The small motors in a robot's forearms and wrists need a shaft, 240 a year, that joins the magnet rotor to the sun gear, runs at up to 5,000 rpm and passes 0.7 N m. Measured in depth from the drive's output face, it runs in two 15 x 21 x 4 mm ball bearings at 8.8 to 12.8 and 37.5 to 41.5 mm, carries a sun gear of 16 mm bore from 13.2 to 23.5 mm, whose skirt of 19.4 mm bore reaches on to 24.5, and a rotor ring of 26 mm bore from 26.5 to 38.5 mm. A standing or slowly turning tube, 11.9 mm outside, runs through its middle, and it goes in from behind, into the front bearing, with its other parts already on it.

All seats must share one axis, so the shaft is turned from 7075 bar. A 12.6 mm bore clears the inner tube by 0.35 mm and leaves about 1.2 mm of wall under the bearings, which is why the stronger alloy is used.

Only the rear bearing is pressed, on 15.01 mm; the front journal is 14.98 mm and slides in at assembly. The sun gear is pressed on 16.02 mm with retaining compound, which sees 700 / (π × 16² / 2 × 10.3) = 0.17 MPa. It stops against a 19 mm shoulder that fits under its skirt.

The rotor ring is bonded on a seat 25.96 mm wide and 7 mm long, against a collar of 28 mm. The seat is shorter than the ring, and behind it the shaft drops to 17 mm, which saves weight and forms the rear bearing's shoulder.

The model, in OpenSCAD:

```openscad
// Wrist rotor shaft.

$fn = 96;

LEAD_IN = 0.4;  // chamfer on bores, spigots and seats
DRIVE_FIT = 0.02;  // the interference of a sun gear or a cable tube, pressed on cold with retaining compound
SEAT = 0.01;  // a bearing's pressed ring is this much tight; of a ball bearing only one ring is pressed
SLIDE = 0.02;  // and the other slides with this play
BOND = 0.04;  // play of a bonded seat

// frameless motor
stack = 8;
winding = 4;
rotor_bore = 26;

ring_length = 15;
roller_width = 5;  // crossed roller bearing

ROLLER_START = 3.5;
SUN_BORE = 16;
SUN_HUB = 19;
ROTOR_BEARING = [15, 21, 4];  // 6702; bore, outside, width
WAVE_WASHER = 0.8;  // fitted height
SHAFT_BORE = 12.6;
SHAFT_COLLAR = 17;
ROTOR_SEAT = 7;
SHIELD_WEB = 1.7;
SHIELD_LIP = 0.9;

roller_end = ROLLER_START + roller_width;
ring_end = roller_end + ring_length;
stack_start = ring_end + 1 + winding;
stack_end = stack_start + stack;
shield = stack_end + winding + 1;  // inner face of the end shield
shield_back = shield + SHIELD_WEB;

front = -roller_end - 0.3;
nose = ROTOR_BEARING[0] - SLIDE;
journal = ROTOR_BEARING[0] + SEAT;
sun = SUN_BORE + DRIVE_FIT;
seat = -stack_start + 1;
rear = -shield_back + SHIELD_LIP + WAVE_WASHER + ROTOR_BEARING[2];
end = rear - ROTOR_BEARING[2];
shoulder = rotor_bore + 2;
bearing_chamfer = 0.3;

// A solid of revolution about z, through [diameter, z].
module spun(profile) {
    rotate_extrude()
        polygon([for (p = profile) [p[0] / 2, p[1]]]);
}

spun([
    [SHAFT_BORE, front],
    [nose - 2 * bearing_chamfer, front],
    [nose, front - bearing_chamfer],
    [nose, front - ROTOR_BEARING[2]],
    [sun, front - ROTOR_BEARING[2]],
    [sun, -ring_end],
    [SUN_HUB, -ring_end],
    [SUN_HUB, seat + 2.2],
    [shoulder, seat + 2.2],
    [shoulder, seat + 1],
    [rotor_bore - BOND, seat + 1],
    [rotor_bore - BOND, seat + 1 - ROTOR_SEAT + LEAD_IN],
    [rotor_bore - BOND - 2 * LEAD_IN, seat + 1 - ROTOR_SEAT],
    [SHAFT_COLLAR, seat + 1 - ROTOR_SEAT],
    [SHAFT_COLLAR, rear],
    [journal, rear],
    [journal, end + bearing_chamfer],
    [journal - 2 * bearing_chamfer, end],
    [SHAFT_BORE, end]
]);
```
